A link's pivot turns in a spherical roller bearing, 25 × 52 × 23 mm, but the side plate that must carry it is only 9.5 mm thick. Design the housing that joins them.

Datum: the pivot's axis, on the plate's inner face.
- The plate has a 58.05 mm bore here. Its outer face must stay flush.
- Countersunk screws come from outside: two M8, 42 mm above the axis and 20 mm each side, and one M6, 37 mm below it.
- The plate ends 46 mm below the axis and 42 mm behind it, with a 34 mm corner radius. Stay within it.
- Inward there is 25 mm of room.

The bearing's outer end is level with the plate's outer face. Radial load is up to 12 kN. It is washed daily, and we need 60 a year.

The bearing is wider than the plate, so the housing goes in from the inside: a spigot fills the bore and a flange lies behind the plate.

The 58 mm spigot is 9.5 mm long and carries the load directly: 12 kN on 58 × 9.5 mm is 22 MPa. The screws only hold the housing in place and resist a small tilt, as the bearing's middle lies about 7 mm inward of the plate's. That is 81 N m, or at worst, with the load level, about 2 kN over the 40 mm between the two M8 screws, which is little for an M8.

The flange is 16 mm thick. With the spigot this gives 25.5 mm, enough for a 23 mm deep seat and a 2.5 mm shoulder, opened to 46 mm so that it touches the outer ring alone. The spigot's wall is only 3 mm, but the plate backs it.

The outline narrows downward to stay inside the plate's rounded corners. I mill it from stainless 304, with seat and spigot cut in one clamping so they share an axis.

CAD program (OpenSCAD, mm):

```openscad
// Pivot housing.

$fn = 180;
eps = 0.01;

cup_fit = 0.03;
roller_od = 52;
roller_w = 23;
roller_seat = roller_od - cup_fit;
roller_shoulder = 46;
pivot_screws = [[-20, 42, 8], [20, 42, 8], [0, -37, 6]];  // x and y from the pivot's axis, and their size

pivot_spigot_d = 58;
pivot_spigot_l = 9.5;
pivot_flange_t = 16;
corner_r = 9;
edge_chamfer = 0.4;

module pivot_housing_outline() {
    half = [[11, -44], [34, -17], [34, 24], [29, 52]];
    offset(r = corner_r)
        offset(delta = -corner_r)
            polygon(concat(half, [for (i = [3:-1:0]) [-half[i][0], half[i][1]]]));
}

module spigot() {
    r = pivot_spigot_d / 2;
    rotate_extrude()
        polygon([
            [0, -1],
            [r, -1],
            [r, pivot_spigot_l - edge_chamfer],
            [r - edge_chamfer, pivot_spigot_l],
            [0, pivot_spigot_l]
        ]);
}

module pivot_housing_bores() {
    seat_r = roller_seat / 2;
    shoulder_r = roller_shoulder / 2;
    shoulder_z = pivot_spigot_l - roller_w;
    rotate_extrude()
        polygon([
            [0, -pivot_flange_t - eps],
            [shoulder_r, -pivot_flange_t - eps],
            [shoulder_r, shoulder_z],
            [seat_r, shoulder_z],
            [seat_r, pivot_spigot_l - edge_chamfer],
            [seat_r + edge_chamfer + eps, pivot_spigot_l + eps],
            [0, pivot_spigot_l + eps]
        ]);
}

module pivot_housing_holes() {
    for (s = pivot_screws)
        translate([s[0], s[1], -pivot_flange_t - eps])
            cylinder(d = s[2], h = pivot_flange_t + 2 * eps);
}

difference() {
    union() {
        translate([0, 0, -pivot_flange_t])
            linear_extrude(height = pivot_flange_t)
                pivot_housing_outline();
        spigot();
    }
    pivot_housing_bores();
    pivot_housing_holes();
}
```
